Background: the electronics of a small cargo aircraft are reached through an opening in its roof. This cover closes it and carries the satellite antenna with its compass.

Datum: front edge of the opening, centre line, roof surface; mm.
- Opening 108 × 264. A rim round it is 2 high and 7 wide.
- Foam gasket, 5 wide and 3 thick, starting 1 outside the opening; squeeze it to 2.
- Four M3 threaded bosses, tops 2 above the roof: ±71 at 10 aft, ±67 at 254 aft. Their pitch may vary by 0.5 along the roof.
- Antenna: 72 across, 75 g, four M3 threads on a 30 square, lead in the middle; centre 82 aft. A metal plate 72 wide lies under it, back to 234 aft. The plate is bedded in sealant on the cover and the antenna has a base seal, so that no rain enters by their holes.
- The compass must stand at least 15 above the roof.
- Nothing may reach behind 298 aft.
- Rain, 20 m/s, −10 to 40 °C. Quantity: 20 a year.

Rain and a level compass seat set the shape. Sintered PA12 makes the thin tray, its screw wells and the antenna pads in one print.

The top lies 20 above the roof, 144 wide and flat for 214, so the metal plate is supported over nearly all its length. The front slopes up over 90 to keep the airflow smooth. Walls are 1 thick.

The flange presses on the gasket from 4 above the roof. Feet 2 high, 9 across, stand on the bosses and stop the squeeze at 2, however hard the screws are turned. A skirt reaches down to 0.3 above the roof and shields the gasket from driven rain.

Between the screws the flange must be stiff enough to squeeze the gasket. Even soft foam, at 0.02 N/mm² on 5 wide, pushes up with 0.1 N per mm; a flange 1 thick, reaching 19 in from the side wall and held by four screws, would bend 0.1 × 19³ / (3 × 1700 × 1³/12) = 1.6 under that, so only about 0.4 of the 1 squeeze would be left and rain could pass. The flange is therefore 3 thick, built upward, and bends 1.6 / 3³ = 0.06. Six more screws with feet hold it down, so that those along the sides stand at most 82 apart: ±67 at 91 and at 173 aft, and on the centre line 13 ahead of the opening's front edge and 277 aft, outside the rim. About 0.9 of the squeeze is then left all round. The thicker flange and the new wells add about 35 g.

The pod's designer is asked for six more M3 bosses at these places, like the brief's four, and for a notch 12 wide and 9.5 deep at the top middle of both plywood frames, which slide in past the two end bosses.

The screw holes are slots, 3.6 × 4.8, long in the aft direction, where two long prints differ most. Wells of 7.4 let the heads sit low. The one in the middle of the rear end breaks out through the sloping back wall; its own wall still shuts it off from the inside.

Under the antenna, four pads make the top 2 thick for its screws. A 10 mm hole passes the lead.

CAD program (CadQuery, mm):

```python
"""Hatch, in the aircraft's axes: x to port, y aft, z up. The brief's datum, the opening's front edge at the roof surface, lies at y = 8, z = 40."""

import cadquery as cq

POD_Z = (-126, 40)
HATCH_BASE, HATCH_TOP, HATCH_Z, HATCH_WALL = (156, (-20, 292)), (144, (70, 284)), 60, 1  # width and y
OPENING = (108, (8, 272))
COAMING = 2
GASKET_GAP = 2
HATCH_SEAT = POD_Z[1] + COAMING
HATCH_SCREWS = [(side * x, y) for x, y in ((71, 18), (67, 262)) for side in (-1, 1)]  # unlike pairs: the compass goes on one way only
HATCH_SCREWS += [(-67, 99), (67, 99), (-67, 181), (67, 181), (0, -5), (0, 285)]  # hold the flange down between the corners
FLANGE = 3  # thick enough to squeeze the gasket between the screws
PUCK_Y = 90
PUCK_SCREWS = 30
M3_HOLE = 3.4


def rounds(points, z, diameter, length):
    """Bosses or holes that start at the points and run along z."""
    return cq.Workplane("XY", origin=(0, 0, z)).pushPoints(points).circle(diameter / 2).extrude(length)


def rounded(z, size, radius):
    width, (front, back) = size
    sketch = cq.Sketch().rect(width, back - front).vertices().fillet(radius)
    return sketch.moved(cq.Location((0, (front + back) / 2, z)))


def opening(z):
    """The outline of the opening under the hatch."""
    return rounded(z, OPENING, 12)


def hatch_section(z, size, inset=0):
    width, (front, back) = size
    return rounded(z, (width - 2 * inset, (front + inset, back - inset)), 8 - min(inset, 2))


def prism(section, height):
    return cq.Workplane("XY").placeSketch(section).extrude(height)


def loft(bottom, top):
    return cq.Workplane("XY").placeSketch(bottom, top).loft(ruled=True)


def make_hatch():
    roof, flange, skirt = HATCH_SEAT, HATCH_SEAT + GASKET_GAP, COAMING + GASKET_GAP - 0.3
    half = PUCK_SCREWS / 2
    puck = [(x, PUCK_Y + y) for x in (-half, half) for y in (-half, half)]
    room = (
        loft(
            hatch_section(flange + HATCH_WALL, (HATCH_BASE[0], (HATCH_BASE[1][0] + 8, HATCH_BASE[1][1])), HATCH_WALL + 0.2),
            hatch_section(HATCH_Z - HATCH_WALL, HATCH_TOP, HATCH_WALL),
        )
        .cut(prism(hatch_section(flange, HATCH_BASE), FLANGE))  # leaves the flange its thickness
        .cut(rounds(HATCH_SCREWS, roof, 10, HATCH_Z))
        .cut(rounds(puck, HATCH_Z, 9, -2))
    )
    # slots take up the scatter of two long prints
    slots = (
        cq.Workplane("XY", origin=(0, 0, roof))
        .pushPoints(HATCH_SCREWS)
        .rect(M3_HOLE + 0.2, M3_HOLE + 1.4)
        .extrude(3)
        .edges("|Z")
        .fillet(M3_HOLE / 2)
    )
    return (
        loft(hatch_section(flange + HATCH_WALL, HATCH_BASE), hatch_section(HATCH_Z, HATCH_TOP))
        .union(prism(hatch_section(flange + HATCH_WALL, HATCH_BASE), -(skirt + HATCH_WALL)))
        .cut(prism(hatch_section(flange, HATCH_BASE, HATCH_WALL), -skirt))
        .cut(room)
        .cut(prism(opening(flange), FLANGE))
        .union(rounds(HATCH_SCREWS, roof, 9, GASKET_GAP))  # feet that limit the gasket's squeeze
        .cut(slots)
        .cut(rounds(HATCH_SCREWS, roof + 3, 7.4, HATCH_Z))
        .cut(rounds(puck, HATCH_Z, M3_HOLE, -2))
        .cut(rounds([(0, PUCK_Y)], HATCH_Z, 10, -HATCH_WALL))
    )


result = make_hatch()
```
